A small diving vehicle needs a window for its camera, which tilts 50 degrees up and down about a point 4 mm ahead of the hull's end face; the moving head sweeps a ball of 29 mm radius about that point. The end face is a ring of 63.5 mm inside and 67 mm outside diameter, its outer edge broken by 0.3 mm, with a 2 mm O-ring lying round it in a step 1.65 mm deep, and a threaded retaining ring, 74.9 mm inside with a 68.6 mm opening, draws the window back onto both. It works under 50 m of fresh or salt water, and 150 are needed a year.

The picture should not change as the camera tilts, so both surfaces are spheres about the tilt point. An inside radius of 30 mm clears the moving head by 1 mm. With a 4 mm wall the outside is 68 mm, which passes the retaining ring's opening with 0.3 mm a side.

At 0.5 MPa the shell carries 0.5 × 34 / (2 × 4) = 2.1 MPa, little for acrylic. At 150 a year I turn it from cast rod, inside and out, and polish it; a mould would not pay.

Behind the hemisphere stands a flange, 4 mm thick and 74.5 mm across. Its thickness puts the sphere's centre on the tilt point, and its width covers the O-ring. Water presses it back with about 1.8 kN, or 6 MPa on the hull's narrow ring. The flange's outer edges are broken by 0.3 mm, as sharp acrylic chips.

The part in build123d (millimetres):

```python
"""Dome."""

from build123d import *

BREAK = 0.3  # broken edge
DOME_D, DOME_WALL = 68, 4
DOME_FLANGE_D, DOME_FLANGE_T = 74.5, 4


def half_section(*corners, rounds=()):
    """The sketch of a turned piece from its corners (diameter, z), each with its chamfer if it has one; rounds are corners with a radius."""
    with BuildSketch(Plane.XZ) as section:
        with BuildLine():
            Polyline([(d / 2, z) for d, z, *_ in corners], close=True)
        make_face()
        for d, z, *edge in corners:
            if edge:
                chamfer(section.vertices().sort_by_distance((d / 2, z, 0))[0], edge[0])
        for d, z, r in rounds:
            fillet(section.vertices().sort_by_distance((d / 2, z, 0))[0], r)
    return section.sketch


with BuildPart() as dome:
    with BuildSketch(Plane.XZ):
        Circle(DOME_D / 2)
        Circle(DOME_D / 2 - DOME_WALL, mode=Mode.SUBTRACT)
        Rectangle(DOME_D, DOME_D, align=Align.MIN, mode=Mode.INTERSECT)
    revolve(axis=Axis.Z)
    bore = DOME_D - 2 * DOME_WALL
    revolve(half_section((bore, 0), (bore, -DOME_FLANGE_T), (DOME_FLANGE_D, -DOME_FLANGE_T, BREAK), (DOME_FLANGE_D, 0, BREAK)), Axis.Z)

result = dome.part
```
